Cables run along the roll axis of a robot's forearm, straight through a reducer whose hollow shaft spins at up to 2,570 rpm. They must never touch that shaft. Design the guard between them.

Datum: the face of the reducer's slow output, on the axis. The output has a recess there, 39 mm across and 2 mm deep. The forearm bolts over it and leaves a 34 mm hole in the middle. Behind the recess the fast bore is 21 mm across. Its shaft begins 3 mm from the datum and, with the pulley on its end, runs to 55.5 mm from the datum; the pulley's screw heads stand 3 mm farther. The leads are tied on the axis 104 mm from the datum.

The leads form a loose 8 mm bundle. They are threaded with their plugs already on, so give them all the bore you can. The output turns ±180° and twists the leads as it goes. There is some grease about. Yearly need: 800.

The guard is best fixed to the slow side, so I make a thin tube with a flange that sits in the output's recess. The flange is 38.9 mm across and 1.9 mm thick, ±0.05 mm. The forearm's 34 mm hole is smaller, so bolting on the forearm traps it and no screws are needed. A flange just as thick as the recess is deep, turned 0.1 mm over, would stand 0.1 mm proud and hold the forearm off the output's face. This one stays at least 0.05 mm below it.

The tube is 19 mm outside, 1 mm clear of the spinning bore all round, and the flange's back is 1 mm clear of the shaft's end. The flange's play, 0.15 mm at most, lets the tube lean by 0.2 mm at the pulley's mouth, and the flange can sit 0.05 mm off centre in its recess, which still leaves 0.7 mm there. A 1.75 mm wall leaves a 15.5 mm bore for the plugs. Its length of 61.5 mm takes it 6 mm past the pulley's mouth and 3 mm past the screw heads, so the leads leave it clear of everything that spins.

Acetal lets the leads slide and twist without chafing, and grease doesn't harm it. It turns cleanly at this wall. Both mouths of the bore are chamfered, 1 mm at the flange and 0.6 mm at the far end, because the leads bend there.

CAD program (CadQuery, mm):

```python
"""J4 cable tube."""

import cadquery as cq

TUBE_4 = (19, 15.5, 39, 61.5)  # outer, inner and flange diameters, length
TUBE_FLANGE = 1.9  # within 0.05, to stay below the face of an output whose recess is 2 deep


def tube(outer_diameter, inner_diameter, flange, length):
    bore, outer = inner_diameter / 2, outer_diameter / 2
    profile = [
        (bore + 0.6, -length),
        (outer - 0.4, -length),
        (outer, 0.4 - length),
        (outer, -TUBE_FLANGE),
        (flange / 2 - 0.05, -TUBE_FLANGE),
        (flange / 2 - 0.05, 0),
        (bore + 1, 0),
        (bore, -1),
        (bore, 0.6 - length),
    ]
    return cq.Workplane("XZ").polyline(profile).close().revolve(360, (0, 0), (0, 1))


result = tube(*TUBE_4)
```
